Fixed reaction plate of a spring-applied brake: the lined disc is pressed against it. Datum: the ends of the four posts that carry it, z away from the disc.

- Posts: 10 mm across, on a 131 mm circle at 67.5° and every 90°, each with an M5 screw through it.
- Once built, the brake is fixed in its housing by four more M5 screws, with heads 8.5 across, on the same circle at 22.5° and every 90°. They are dropped in and tightened from this side.
- Lining: a ring of 86 to 120 mm. It presses with 1,440 N and brings 26 N m.
- A hub 72 mm across turns through the middle.
- Windings begin at z 12.8; the screw heads, 5 high, need part of that.
- The bore around it is 148 mm. Dry and warm. 6,000 a year.

The windings leave 12.8 mm, and the M5 heads take 5 of it. A 5.6 mm plate then ends 2 mm short of the limit. It is S235, cut from 6 mm plate and ground on both faces, so that the lining meets a flat surface and the posts' length alone sets where it lies.

The outside is 144 mm, clear of the 148 mm bore. The 76 mm hole passes the hub with 2 mm all round and leaves the whole lining supported.

Four 5.5 mm holes take the screws through the posts. Between them, four notches, 10.3 mm wide, open at the rim. The fixing screws and their key pass through these, so the brake can be assembled and gauged on a bench and then mounted whole. The torque is small for the screws: 26 N m at 65.5 mm is about 100 N on each, which friction under the heads carries.

The model, in CadQuery:

```python
"""Brake plate."""

import cadquery as cq

TIE_ANGLE, SCREW_ANGLE = 22.5, 67.5  # first notch, for a fixing screw; first hole, for a post's screw
M5_CLEAR = 5.5
CUP_D = 144
BRAKE_BOLT_R = 65.5
FIXED_T = 5.6
PLATE_BORE = 76
SPACER_D = 10
SPACER_PLAY = 0.3


def brake_plate_blank(bore, count):
    """A ring with count notches, open at the rim, for the fixing screws."""
    notches = (
        cq.Workplane("XY")
        .polarArray(BRAKE_BOLT_R + 6, TIE_ANGLE, 360, count)
        .slot2D(12 + SPACER_D + SPACER_PLAY, SPACER_D + SPACER_PLAY)
        .extrude(FIXED_T)
    )
    return (
        cq.Workplane("XY")
        .circle(CUP_D / 2)
        .circle(bore / 2)
        .extrude(FIXED_T)
        .cut(notches)
    )


plate = (
    brake_plate_blank(PLATE_BORE, 4)
    .faces(">Z")
    .workplane(origin=(0, 0, FIXED_T))
    .polarArray(BRAKE_BOLT_R, SCREW_ANGLE, 360, 4)
    .hole(M5_CLEAR)
)

result = plate
```
